Lower half of a hinged sandwich toaster; it carries all the rest and has the lower handle. Positions in mm (x right, y back, d down) from the middle of the plane where the hot plates meet.

- Hot plate, 216 x 124, resting at d 11: screws at (±43, 66.5), tabs at (±83, -66.5).
- Handle cover: screws at (±83, -79) and (±33.5, -123.5), d 7.2.
- Latch hook, 33 wide: pulls up with 100 N at y -134.5, d 13.75.
- Lid: hinged at y 74, d 0; its rear edge slopes 31° through that axis. It rests just past upright.
- Cord, 6.5 thick, from the left at y 46, d 30.5; clamp screws at (-25.5, 46 ± 7.5).
- Terminal block screws: (6, 42 ± 5), d 35.5.
- Leads: to the lid in a wire guard, 7.5 thick, that starts at (20, 67), d 16.5, and crosses the rear wall; to the plate's earth screw at (-32, 66.5), d 11.
- Worktop at d 50; pads 1.5 thick, 7 mm plugs.
- Heater above at 310 °C; spills must drain.
- 200,000 a year.

The shell sits under a heater, holds mains parts and is gripped by hand, so it is compression moulded in phenolic, which insulates and doesn't melt. Tub and handle loop are one piece with a 2.2 mm wall, thickening to 5 mm at the handle's roots, and 1° of draft.

The latch pulls on a ledge across the handle's notch. It is 5.9 mm thick at its root, so 100 N at 10.5 mm gives 1,050 / 211 = 5 MPa. Its top is a ramp that turns a hanging latch aside.

The rear edge slopes at 70°. With the lid's 31° this stops the lid at 101°.

Four round feet take the pads. Blade legs at the rear corners end 0.6 mm above the worktop, so they don't make it rock. The cord runs in a channel in the underside, and its entry is the one hole that needs a side core. Slots 2 mm wide at the floor's lowest part and in the middle of the hinge bay drain spills. The ribs at x ±43 dam the bay's outer ends, and each would hold a puddle nearly 13 mm deep, so each end has a slot of its own, 10 x 2 mm, through the floor at (±51, 62.2). A rib across the rear screens the terminals from fingers.

The model, in CadQuery:

```python
"""Base shell."""

from math import radians, sqrt, tan
import cadquery as cq

MEET_Z = 50
HINGE_Y = 74
FACE, SKIRT, DOME, DOME_R, DOME_Y = 3, 11, 43, 380, 9
REAR, EAR_Y, STOP, GUARD_X, RELIEF = 80, 65, 70, 20, 15
WALL, DRAFT, PLAY = 2.2, 1, 0.2
FRONT_R, FRONT_Y, SIDE_R, CORNER_R, EDGE_R = 113.5, -27, 1200, 6, 3.5
GRIP_R, HOLE_R, HOLE_Y, HOLE_END_R = 91.5, 130, -81, 13.5
STEP_Y, SIDE_GAP, SILL_X, EAR_GAP, EAR_R = -62.6, 1, 108.5, 0.5, 2.5
NOTCH_X, NOTCH_Y = 18.5, -124
ROOT_SCREW, GRIP_SCREW = (83, -79), (33.5, -123.5)
HANDLE_SCREWS = [(side * x, y) for side in (-1, 1) for x, y in (ROOT_SCREW, GRIP_SCREW)]
SEAT_DEPTH = 2.4
COVER_BOSS_D = 9.5
COVER_BOSS_H = 4.2
BOSS_D = 7
PILOT_D = 2.5
CHIP_ROOM = 1.4
HANDLE_SCREW_L, TAPPER_L, PLATE_SCREW_L = 8, 9.5, 13
SCREEN_Y, RIB_T, RIB_DEPTH, RIB_DRAFT = 59, 1.4, 22, 0.6  # a screen keeps fingers from the terminals
WINDOW_OFF, WINDOW_W, WINDOW_H, EARTH_WINDOW_X, EARTH_WINDOW_W, EARTH_WINDOW_H = 3, 17, 11, -22, 29, 5.5
RELIEF_W, CREST_DEPTH = 48, 12.2
ROOT_X, ROOT_Y, ROOT_T = 75, -80, 5  # the roots of the handles
DRAINS, DRAIN_L, DRAIN_W, DRAIN_PITCH = 7, 24, 2, 6
END_DRAIN_X, END_DRAIN_L = 51, 10
FOOT_X, FOOT_Y, FOOT_D, FOOT_H, GUSSET_L, GUSSET_T, GUSSET_ANGLE = 67, -52, 11, 20, 20, 2.6, 22
REAR_FOOT_Y, LEG_LIFT = 72.5, 0.6  # the rear legs stand just clear of the worktop, on pads between them
FEET = [(side * FOOT_X, y) for y in (FOOT_Y, REAR_FOOT_Y) for side in (-1, 1)]
PAD_H = 1.5
PAD_PLUG_D = 7
PAD_PLUG_H = 5
LEG_X, LEG_TOP_Y, LEG_FOOT_Y, LEG_H, LEG_R, LEG_T, LEG_CLEAR = 105, 57, 64, 25, 5, 3.2, 4
LATCH_Y = -130
LATCH_DEPTH = 7
HOOK_Y = -20.5
HOOK_LEAD = 33
LEDGE_Y, LEDGE_T, LEDGE_RAMP = -136.2, 1.2, 35  # the ledge is a plain ramp that reaches to the hook's root
CATCH_Y, CATCH_W, CATCH_H = -134.8, 0.5, 0.6  # a bead under the ledge's front edge
HOOK_DRAW = 0.25  # the catch springs the shut hook and the handles by this, less the trunnions' play
CATCH_DEPTH = HOOK_DRAW - HOOK_Y - LATCH_DEPTH
CAST_DRAFT = 3
LUG_Y = 66.5
LUG_H = 5
FIX_X = 43
TAB_X = 83
TAB_Y = -66.5
PEG_D = 5
CORD_X = -36
CORD_Y = 46
CORD_DEPTH = 30.5
GROMMET_D = 9
CHANNEL_W = 14
CLAMP_X = -25.5
CLAMP_PITCH = 15
CLAMP_T = 3
CLAMP_GAP = 5.4
BLOCK_X = 6
BLOCK_Y = 42
BLOCK_SEAT = 35.5
BLOCK_WEB = 3.5
POLE_PITCH = 10
CLAMP_SCREWS = [(CLAMP_X, CORD_Y + side * CLAMP_PITCH / 2) for side in (-1, 1)]
BLOCK_SCREWS = [(BLOCK_X, BLOCK_Y + side * POLE_PITCH / 2) for side in (-1, 1)]


def level(depth):
    return cq.Workplane("XY", origin=(0, 0, -depth))


def slope(angle):
    return tan(radians(angle))


def pair(x, *rest):
    return [(-x, *rest), (x, *rest)]


def place(solid, points):
    """Copies of a solid at the given points."""
    return cq.Workplane("XY").pushPoints(points).eachpoint(lambda loc: solid.moved(loc))


def posts(d, points):
    """Drafted posts whose tops, of diameter d, are at the given points."""
    post = cq.Solid.makeCone(d / 2 + MEET_Z * slope(DRAFT), d / 2, MEET_Z, cq.Vector(0, 0, -MEET_Z))
    return place(post, points)


def drafted(section, inset):
    """Joins a section at the top to the same section, offset by the draft, at the bottom."""
    return cq.Workplane(obj=cq.Solid.makeLoft([section(0, inset), section(MEET_Z, inset)], True))


def hand_hole(depth, grow):
    grow += depth * slope(DRAFT)
    # The centres of the rounded ends lie at fixed distances from those of both long arcs
    far_y = HOLE_Y + HOLE_R
    near, far = GRIP_R - HOLE_END_R, HOLE_R + HOLE_END_R
    end_y = (far_y ** 2 - FRONT_Y ** 2 - far ** 2 + near ** 2) / (2 * (far_y - FRONT_Y))
    end_x = sqrt(near ** 2 - (end_y - FRONT_Y) ** 2)
    front, back = (GRIP_R + grow) / near, (HOLE_R - grow) / far
    front_x, front_y = end_x * front, FRONT_Y + (end_y - FRONT_Y) * front
    back_x, back_y = end_x * back, far_y + (end_y - far_y) * back
    return (
        level(depth)
        .moveTo(-front_x, front_y)
        .threePointArc((0, FRONT_Y - GRIP_R - grow), (front_x, front_y))
        .tangentArcPoint((back_x, back_y), relative=False)
        .tangentArcPoint((-back_x, back_y), relative=False)
        .tangentArcPoint((-front_x, front_y), relative=False)
        .close()
        .val()
    )


def outline(depth, inset):
    """A shell seen from above: a round front, gently bowed sides and a straight back."""
    inset += depth * slope(DRAFT)
    x, run = FRONT_R - inset, REAR - CORNER_R - FRONT_Y
    reach = sqrt((SIDE_R - CORNER_R) ** 2 - run ** 2)
    corner_x = FRONT_R - SIDE_R + reach
    scale = (SIDE_R - inset) / (SIDE_R - CORNER_R)
    side_x, side_y = FRONT_R - SIDE_R + reach * scale, FRONT_Y + run * scale
    return (
        level(depth)
        .moveTo(-x, FRONT_Y)
        .threePointArc((0, FRONT_Y - x), (x, FRONT_Y))
        .tangentArcPoint((side_x, side_y), relative=False)
        .tangentArcPoint((corner_x, REAR - inset), relative=False)
        .lineTo(-corner_x, REAR - inset)
        .tangentArcPoint((-side_x, side_y), relative=False)
        .tangentArcPoint((-x, FRONT_Y), relative=False)
        .close()
        .val()
    )


def root_flat():
    """A flat across the inside of the dome thickens the wall smoothly toward the root of the handle."""
    centre, run = cq.Vector(0, DOME_Y, DOME_R - DOME), ROOT_Y - DOME_Y
    way = cq.Vector(ROOT_X, run, -sqrt(DOME_R ** 2 - ROOT_X ** 2 - run ** 2)).normalized()
    plane = cq.Plane(origin=centre + way * (DOME_R - ROOT_T), normal=way)
    return cq.Workplane(plane).circle(ROOT_X).extrude(2 * ROOT_T)


def tub(inset):
    """A shell's outer body or, with an inset, the room in it."""
    ball = (
        cq.Workplane("XY")
        .sphere(DOME_R - inset)
        .rotate((0, 0, 0), (0, 1, 0), -90)
        .translate((0, DOME_Y, DOME_R - DOME))
    )
    body = drafted(outline, inset).intersect(ball).cut(drafted(hand_hole, inset))
    if inset == WALL:
        body = body.cut(root_flat()).cut(root_flat().mirror("YZ"))
    walls = body.faces().filter(lambda face: abs(face.normalAt().z) < 0.5).edges().vals()
    dome = body.faces().filter(lambda face: face.normalAt().z < -0.5).edges().vals()
    rim = [edge for edge in dome if any(edge.isSame(other) for other in walls)]
    body = body.newObject(rim).fillet(EDGE_R - inset)
    # The latch notch. The bridge between it and the hand hole is solid.
    notch = (
        level(MEET_Z)
        .center(0, NOTCH_Y + MEET_Z * slope(DRAFT) + (20 if inset else 0) - 25)
        .rect(2 * (NOTCH_X + inset + MEET_Z * slope(DRAFT)), 50)
        .extrude(MEET_Z, taper=DRAFT)
    )
    return body.cut(notch)


def above_rim():
    """All that lies above a shell's rim: high at the handle, low beside the plate, an ear at the hinge, then the lid stop."""
    side, reach = SKIRT + SIDE_GAP, REAR + 2 - HINGE_Y
    air = (
        cq.Workplane("YZ", origin=(-200, 0, 0))
        .polyline([
            (-200, -FACE), (STEP_Y, -FACE), (STEP_Y + 0.5, -side), (EAR_Y - 0.5, -side), (EAR_Y, -EAR_GAP),
            (HINGE_Y + EAR_GAP / slope(STOP), -EAR_GAP), (HINGE_Y + reach, -reach * slope(STOP)),
            (200, -reach * slope(STOP)), (200, 60), (-200, 60),
        ])
        .close()
        .extrude(400)
        .edges(cq.selectors.NearestToPointSelector((0, EAR_Y - 0.5, -side)))
        .fillet(EAR_R)
    )
    relief = level(0).center(0, REAR).rect(RELIEF_W, 4 * WALL).extrude(-RELIEF, taper=CAST_DRAFT)
    # the steep stop ends in a land on the rear wall, not in a feather edge
    crest = level(0).center(0, REAR).rect(2 * LEG_X, 4 * WALL).extrude(-CREST_DEPTH, taper=CAST_DRAFT)
    return air.union(relief).union(crest)


def cord_channel(grow):
    """The cord leaves sideways along a channel in the underside, so the toaster can be stored on its back."""
    height = MEET_Z - CORD_DEPTH + CHANNEL_W / 2 + grow
    return (
        level(MEET_Z)
        .center(CORD_X + grow + (MEET_Z - CORD_DEPTH) * slope(DRAFT) - FRONT_R / 2, CORD_Y)
        .rect(FRONT_R, CHANNEL_W + 2 * grow + 2 * height * slope(DRAFT))
        .extrude(height, taper=DRAFT)
        .faces(">Z")
        .edges("|X")
        .fillet(CHANNEL_W / 2 - 1 + grow)
    )


def screw_bosses():
    """Place and depth of each boss that takes a screw, and how far this screw goes in."""
    bosses = [(x, y, FACE + COVER_BOSS_H, HANDLE_SCREW_L - COVER_BOSS_H + SEAT_DEPTH) for x, y in HANDLE_SCREWS]
    bosses += pair(FIX_X, LUG_Y, SKIRT, PLATE_SCREW_L - LUG_H)
    bosses += [(x, y, CORD_DEPTH - CLAMP_GAP / 2, TAPPER_L - CLAMP_T) for x, y in CLAMP_SCREWS]
    return bosses + [(x, y, BLOCK_SEAT, TAPPER_L - BLOCK_WEB) for x, y in BLOCK_SCREWS]


def fittings():
    """Bosses, posts and ribs inside a shell."""
    root = RIB_T + 2 * (MEET_Z - SKIRT) * slope(RIB_DRAFT)
    inner = (
        level(MEET_Z)
        .center(0, SCREEN_Y)
        .rect(2 * FRONT_R, root)
        .extrude(MEET_Z - SKIRT - 2 * SIDE_GAP, taper=RIB_DRAFT)
    )
    inner = inner.union(
        level(MEET_Z).pushPoints(pair(FIX_X, SCREEN_Y + 20)).rect(root, 40).extrude(MEET_Z - RIB_DEPTH, taper=RIB_DRAFT)
    )
    for x, width, height in ((GUARD_X + WINDOW_OFF, WINDOW_W, WINDOW_H), (EARTH_WINDOW_X, EARTH_WINDOW_W, EARTH_WINDOW_H)):
        inner = inner.cut(level(0).center(x, SCREEN_Y).rect(width, 5).extrude(-SKIRT - height, taper=DRAFT))
    inner = inner.union(posts(BOSS_D, [(x, y, -depth) for x, y, depth, _ in screw_bosses()]))
    # the bosses at the handle's roots are stouter
    inner = inner.union(posts(COVER_BOSS_D, pair(*ROOT_SCREW, -FACE - COVER_BOSS_H)))
    inner = inner.union(posts(PEG_D, pair(TAB_X, TAB_Y, -SKIRT)))
    # saddle under the cord
    saddle = (
        level(MEET_Z)
        .center(CLAMP_X, CORD_Y)
        .rect(3.5, CLAMP_PITCH)
        .extrude(MEET_Z - CORD_DEPTH - CLAMP_GAP / 2, taper=DRAFT)
    )
    inner = inner.union(saddle).union(cord_channel(WALL))
    # the bowed sides are filled out to a flat sill beside the plate's skirt
    sills = (
        level(MEET_Z)
        .pushPoints(pair(SILL_X + WALL * 2, 0))
        .rect(WALL * 4 + 2 * (MEET_Z - SKIRT) * slope(DRAFT), 2 * SCREEN_Y)
        .extrude(MEET_Z - SKIRT, taper=DRAFT)
    )
    return inner.union(sills).intersect(tub(WALL / 2))


def shell(*legs):
    body = tub(0)
    for leg in legs:
        body = body.union(leg)
    body = body.cut(tub(WALL)).union(fittings())
    for x, y, depth, engaged in screw_bosses():
        body = body.cut(level(depth).center(x, y).circle(PILOT_D / 2).extrude(-engaged - CHIP_ROOM))
    return body


def rear_legs():
    """The side walls run down to the floor at the rear corners, joined by the rear wall."""
    knee, top = (LEG_TOP_Y, LEG_H - MEET_Z), -SKIRT - 2 * SIDE_GAP
    side = (
        cq.Workplane("YZ", origin=(-FRONT_R, 0, 0))
        .polyline([
            (LEG_FOOT_Y, LEG_LIFT - MEET_Z), (REAR, LEG_LIFT - MEET_Z), (REAR, top),
            (LEG_TOP_Y - LEG_H, top), (LEG_TOP_Y - LEG_H, knee[1] + 4), knee,
        ])
        .close()
        .extrude(2 * FRONT_R)
        .edges(cq.selectors.NearestToPointSelector((0, *knee)))
        .fillet(LEG_R)
    )
    room = cq.Sketch().rect(2 * LEG_X, 2 * (REAR - LEG_T)).vertices().fillet(CORNER_R - WALL)
    return (
        drafted(outline, 0.1)
        .intersect(side)
        .cut(level(MEET_Z).placeSketch(room).extrude(MEET_Z, taper=DRAFT))
        .cut(level(MEET_Z).rect(2 * LEG_X - 8, 2 * (REAR + LEG_CLEAR)).extrude(LEG_CLEAR, taper=15))
    )


def round_feet():
    """Four feet with sockets for pads, and two pips. The front feet have gussets, and the rear wall braces the others."""
    sole = PAD_H - MEET_Z
    below = (
        cq.Workplane("XY")
        .box(2 * FRONT_R, 3 * GUSSET_L, FOOT_H, centered=(True, True, False))
        .translate((0, 0, -FOOT_H))
        .rotate((0, 0, 0), (1, 0, 0), GUSSET_ANGLE)
        .translate((0, FOOT_Y, sole - 1))
    )
    gussets = (
        level(-sole - FOOT_H)
        .pushPoints(pair(FOOT_X, FOOT_Y + GUSSET_L / 2))
        .rect(GUSSET_T, GUSSET_L)
        .extrude(-FOOT_H, taper=DRAFT)
        .cut(below)
    )
    soles = [(x, y, sole) for x, y in FEET]
    feet = (
        gussets
        .union(place(cq.Solid.makeCone(FOOT_D / 2, FOOT_D / 2 + FOOT_H * slope(2 * DRAFT), FOOT_H), soles))
        .cut(place(cq.Solid.makeCylinder(PAD_PLUG_D / 2, PAD_PLUG_H + 0.5), soles))
        .cut(place(cq.Solid.makeCone(PAD_PLUG_D / 2 - 0.2, PAD_PLUG_D / 2 - 0.6, FOOT_H - 6), soles))
    )
    # pips over the ends of the block's screws
    pip = cq.Solid.makeCone(BOSS_D / 2, BOSS_D / 2 + PLAY, 3 * WALL)
    return feet.union(place(pip, [(x, y, -DOME - WALL) for x, y in BLOCK_SCREWS]))


def above_ledge():
    """The lower notch opens upward from its catch."""
    return (
        level(0)
        .center(0, NOTCH_Y + 0.5 - 20)
        .rect(2 * NOTCH_X + 1, 40)
        .extrude(LEDGE_T - CATCH_DEPTH, taper=DRAFT)
    )


def ledge():
    """The catch in the lower notch. Its ramp turns a hanging latch aside. The hook's bead clicks under the bead at its front
    edge, which comes to rest by the hook's root, outside the latch's axis, so the load draws the hook in."""
    tip, under, root = -CATCH_DEPTH, CATCH_H - CATCH_DEPTH, NOTCH_Y + 1
    chin = tip + (CATCH_Y - LEDGE_Y) * slope(HOOK_LEAD)
    top = chin + LEDGE_T + (LATCH_Y - LEDGE_Y) * slope(LEDGE_RAMP)
    return (
        cq.Workplane("YZ", origin=(-NOTCH_X - 1, 0, 0))
        .polyline([
            (root, under), (root, top), (LATCH_Y, top), (LEDGE_Y + 0.05, chin + LEDGE_T), (LEDGE_Y, chin), (CATCH_Y, tip),
            (CATCH_Y + CATCH_W, tip), (CATCH_Y + CATCH_W + CATCH_H, under),
        ])
        .close()
        .extrude(2 * (NOTCH_X + 1))
        .faces("<Z")
        .edges("|X")
        .fillet(0.5)
    )


base = shell(rear_legs(), round_feet())
base = base.cut(above_ledge()).union(ledge())
base = base.cut(above_rim()).cut(cord_channel(0))

# cord entry
base = base.cut(cq.Workplane("YZ", origin=(CORD_X - 4, CORD_Y, -CORD_DEPTH)).circle(GROMMET_D / 2).extrude(8))

# spills drain and air comes in at the lowest points of the floor and the hinge bay
base = base.cut(
    level(MEET_Z)
    .center(0, DOME_Y)
    .rarray(DRAIN_PITCH, 1, DRAINS, 1)
    .slot2D(DRAIN_L, DRAIN_W, 90)
    .extrude(MEET_Z - BLOCK_SEAT)
)
base = base.cut(
    level(MEET_Z)
    .center(0, SCREEN_Y + WALL + DRAIN_W / 2)
    .slot2D(DRAIN_L, DRAIN_W)
    .extrude(MEET_Z - BLOCK_SEAT)
)
# ribs dam the bay's outer ends; the floor is higher there, so these slots are cut up to the level of the ribs' tops
base = base.cut(
    level(MEET_Z)
    .pushPoints(pair(END_DRAIN_X, SCREEN_Y + WALL + DRAIN_W / 2))
    .slot2D(END_DRAIN_L, DRAIN_W)
    .extrude(MEET_Z - RIB_DEPTH)
)

result = base
```
